Each side of a centrifuge's lid turns on one pin, which also passes through the coil of a lid spring. Positions are measured along the hinge axis from the machine's middle.

- Housing: a web from 25.9 to 28.9 and an end wall from 53.8 to 58.8, both plastic, bored 5.1.
- Lid: a cheek from 59.5 to 64.7, bored 5.2, which turns on the pin through 99°.
- Spring: coils from 30.4 to 51.6, 6.6 inside.
- Fitted from the middle outwards; the two webs are 51.8 apart.
- It must not creep back inwards.
- Load: 460 N across the pin at the cheek, when the open lid is pushed.
- Spills and 70% ethanol.
- 6,000 a year.

The bores set a diameter of 5. Between the middles of wall and cheek the load has an arm of 5.8 mm: 460 x 5.8 / 12.3 = 217 MPa at worst, which drawn stainless bar carries. 303 turns freely and stands the cleaner.

The pin runs from 23.5 to 65.5, so it fills web, wall and cheek. At 42 long it still fits between the two webs while it is being lined up.

A groove 5.5 from the inner end, 0.8 wide and 4 across, takes a standard clip on the web's outer face. The clip stops the pin from moving inwards. Bending is small there, so the thinner section does no harm. The outer end has a 0.6 chamfer to find the lid's bore.

The model, in FreeCAD:

```python
"""Hinge pin. z = 0 is its inner end, 23.5 from the machine's middle, and z runs outwards."""

import FreeCAD as App
import Part
from FreeCAD import Vector

PIN_D, PIN_FROM, PIN_LENGTH, CLIP_Y = 5, 23.5, 42, 29


def turned(points):
    """A solid turned about Z from a profile with corners (radius, z)."""
    corners = [Vector(x, 0, z) for x, z in points]
    face = Part.Face(Part.makePolygon(corners + corners[:1]))
    return face.revolve(Vector(0, 0, 0), Vector(0, 0, 1), 360)


r, groove = PIN_D / 2, CLIP_Y - PIN_FROM  # groove for a DIN 6799 clip
result = turned([
    (0, 0),
    (r, 0),
    (r, groove),
    (2, groove),
    (2, groove + 0.8),
    (r, groove + 0.8),
    (r, PIN_LENGTH - 0.6),
    (r - 0.6, PIN_LENGTH),
    (0, PIN_LENGTH),
])
Part.show(result)
```
